Design the nose fairing of a small tracked robot. It closes the space ahead of the sealed hull's bulkhead, and water that gets in must run out. Measure y aft from the front axle's datum and z up from the floor.

The bulkhead's front face is at y -4, and the hull is 250 wide. Beside it stand two 10 mm cheeks, out to 135 from the centre line. Each has M6 threads 130.5 out: one in its front edge, at y -50 and z 143, and two in its bottom edge, at z 91 and y -7 and 26. The front lid's gasket, 5 wide, needs a seat that rises aft at 4.3 degrees from z 153 at y -52; the strip starts 5 mm from that front edge. A plate below reaches z 96 at y -32. The nose meets walls first, with up to 240 N from the tracks. 20 a year, hosed often.

One folded strip can make the gasket's seat, the face and the underside, so I use 2 mm 5052, laser-cut and bent three times. It is 272 mm wide and covers both cheeks by 1 mm.

The top lip is 11 mm deep, which takes the gasket's strip from 5 to 10 with 1 to spare. The face drops upright from z 153 to 132. Then it slopes back under, to z 89 at y -16, which passes some 12 mm above the plate below. The knee between them has an inside radius of 6 mm.

The underside is cut away between the cheeks from y -7 on. That leaves a 3 mm gap along the whole bulkhead, where water drains, and two ears that run back under the cheeks. The ears are 10.5 wide, so beside their 7 mm holes only 1.5 and 2 mm of metal remain. They locate the nose; a push from ahead goes through the face into the cheeks' front edges. A hard knock on a post will dent the sheet between them.

CAD program (build123d, mm):

```python
"""Prow. A fairing ahead of the tub. It drains along the bulkhead."""

from collections import namedtuple
from math import atan2, cos, degrees, radians, sin, tan
from build123d import *

SIDES = (-1, 1)
UP = (0, 0, 1)
DOWN = (0, 0, -1)
OUT = (1, 0, 0)
FORE = (0, -1, 0)
Tap = namedtuple("Tap", "at way m depth")  # mouth, the way it opens, thread, length of thread
SHEET = 2
HULL_X = 125
HULL_FRONT = -4
CHEEK_T = 10
COVER_X = 136
COVER_SCREW_X = 130.5
COVER_HOLE_D = 7
SLOPE, GASKET_GAP = 4.3, 2.5
LIP = 11
DRAIN = 3
PROW_Y, PROW_TOP, PROW_KNEE, PROW_HEEL, PROW_BOTTOM, PROW_EAR = -52, 153, 132, -16, 89, 38
STERN_Y = 552
STERN_TOP = 163
LID_SCREWS = (20, 303)
PROW_SCREW_Z = 143
PROW_EAR_YS, PROW_KNEE_R = (-7, 26), 6
MAST_Y = 299
LID_SCREW_X = HULL_X + CHEEK_T / 2


def roof(y, up=0):
    """Height of the face that the gaskets lie on, or of one so far above it."""
    return (PROW_TOP + (y - PROW_Y) * tan(radians(SLOPE)) if y < MAST_Y else STERN_TOP + (STERN_Y - y) * tan(radians(SLOPE))) + up / cos(radians(SLOPE))


def on_roof(end, along, up=0):
    """y and z of a place along that face, from the prow (end -1) or the stern (end 1)."""
    y = (PROW_Y if end < 0 else STERN_Y) - end * (along * cos(radians(SLOPE)) - up * sin(radians(SLOPE)))
    return y, roof(y, up)


LID_WAY, REAR_LID_WAY = ((0, s * sin(radians(SLOPE)), cos(radians(SLOPE))) for s in SIDES)
PROW_LINE = [on_roof(-1, LIP), (PROW_Y, PROW_TOP), (PROW_Y, PROW_KNEE), (PROW_HEEL, PROW_BOTTOM), (PROW_EAR, PROW_BOTTOM)]
PROW_RADII = [SHEET, PROW_KNEE_R, SHEET]
CHEEK_TAPS = [*(Tap((LID_SCREW_X, *on_roof(-1, along, GASKET_GAP)), LID_WAY, 6, 10) for along in LID_SCREWS), Tap((COVER_SCREW_X, PROW_Y + SHEET, PROW_SCREW_Z), FORE, 6, 10),
              *(Tap((COVER_SCREW_X, y, PROW_BOTTOM + SHEET), DOWN, 6, 10) for y in PROW_EAR_YS)]


def facing(point, way=UP):
    """A place whose z points that way; its x points up where it can."""
    return Location(Plane(point, x_dir=UP if abs(way[2]) < 1e-6 else OUT, z_dir=way))


def outline(points, radii=0):
    """A closed outline with a radius at each corner."""
    radii = radii if isinstance(radii, list) else [radii] * len(points)
    with BuildSketch() as sketch:
        with BuildLine():
            Polyline(*points, close=True)
        make_face()
        for point, radius in zip(points, radii):
            if radius:
                fillet(sketch.vertices().sort_by_distance((*point, 0))[0], radius)
    face = sketch.face()
    return face if face.normal_at().Z > 0 else -face


def beside(line, gap):
    """The open line moved to its left."""
    normals = [Vector(a[1] - b[1], b[0] - a[0]).normalized() for a, b in zip(line, line[1:])]
    shifts = [normals[0], *((a + b) / (1 + a.dot(b)) for a, b in zip(normals, normals[1:])), normals[-1]]
    return [(p[0] + gap * n.X, p[1] + gap * n.Y) for p, n in zip(line, shifts)]


def turns(line):
    """The angle at each corner of an open line, positive to the left."""
    headings = [degrees(atan2(b[1] - a[1], b[0] - a[0])) for a, b in zip(line, line[1:])]
    return [(b - a + 180) % 360 - 180 for a, b in zip(headings, headings[1:])]


def folded(line, t, radii=None):
    """Section of a sheet that lies to the left of the line, bent to these inside radii, or to one thickness."""
    bends = list(zip(turns(line), radii or [t] * len(line)))
    near, far = ([r + t * (side * angle > 0) for angle, r in bends] for side in (1, -1))
    return outline([*line, *beside(line, t)[::-1]], [0, *near, 0, 0, *far[::-1], 0])


EAR_X = HULL_X + 0.5

with BuildPart() as prow:
    extrude(Plane.YZ * folded(PROW_LINE, SHEET, PROW_RADII), COVER_X, both=True)
    with Locations((0, HULL_FRONT - DRAIN, PROW_BOTTOM)):
        Box(2 * EAR_X, PROW_EAR - HULL_FRONT + DRAIN, SHEET, align=(Align.CENTER, Align.MIN, Align.MIN), mode=Mode.SUBTRACT)
    with Locations(*(facing((s * t.at[0], *t.at[1:]), t.way) for s in SIDES for t in CHEEK_TAPS[2:])):
        Hole(COVER_HOLE_D / 2, SHEET + 0.5)

result = prow.part
```
